- Closes a screw hole in the underside of a pool cleaner's soft foot, to keep grit out of the screw's recess.
- Datum: the mouth of the hole, 3 mm above the pool floor.
- The hole is 11.4 mm across, in TPU. The screw's head begins 7.4 mm inside.
- The face round the mouth is 15.4 mm across. A slot 5 mm wide and 1.5 mm deep crosses it, for a fingernail or blade.
- A thumb must press the cover in. It must stay in while the foot hops on the floor, and come out again whenever the owner services the cleaner.
- It must not touch the floor or scratch a liner.
- Chlorinated water. Four to a cleaner: 200,000 a year.

Hole and cover can share the give, so a plain press fit will do. The plug is 11.7 mm across in the 11.4 mm hole. Its wall is only about 1 mm thick and the material is LDPE, so it yields under a thumb, at an estimated 20 N, and does not crack when prised out.

It goes in 4 mm, which leaves 3.4 mm to the screw's head. A 0.4 mm chamfer starts it in the hole.

A rim of 15 mm stops it at the right depth and bridges the slot, so a nail can get under it. The rim is 1.4 mm thick, and 1.6 mm remains to the floor. Its outer edge is chamfered.

The result is a small open cup without undercuts, quick to injection mould in large numbers.

The model, in build123d:

```python
"""Screw cover."""

import functools
from build123d import *

WELL_D = 11.4
COVER_D, COVER_RIM, COVER_L, COVER_WALL, COVER_GRIP = 15, 1.4, 4, 1, 0.3


def turned(*profile):
    """A solid about Z through the corners (r, z)."""
    with BuildPart() as part:
        with BuildSketch(Plane.XZ):
            Polygon(*profile, align=None)
        revolve(axis=Axis.Z)
    return part.part


@functools.cache
def make_screw_cover():
    """A plug with a rim that stops it and lifts it out; a thumb presses it in with some 20 N."""
    r = (WELL_D + COVER_GRIP) / 2
    with BuildPart() as part:
        add(turned((0, -COVER_RIM), (COVER_D / 2 - 0.4, -COVER_RIM), (COVER_D / 2, 0.4 - COVER_RIM), (COVER_D / 2, 0), (r, 0), (r, COVER_L - 1), (r - 0.4, COVER_L),
                   (r - COVER_WALL, COVER_L), (r - COVER_WALL - 0.2, 0), (0, 0)))
    return part.part


result = make_screw_cover()
```
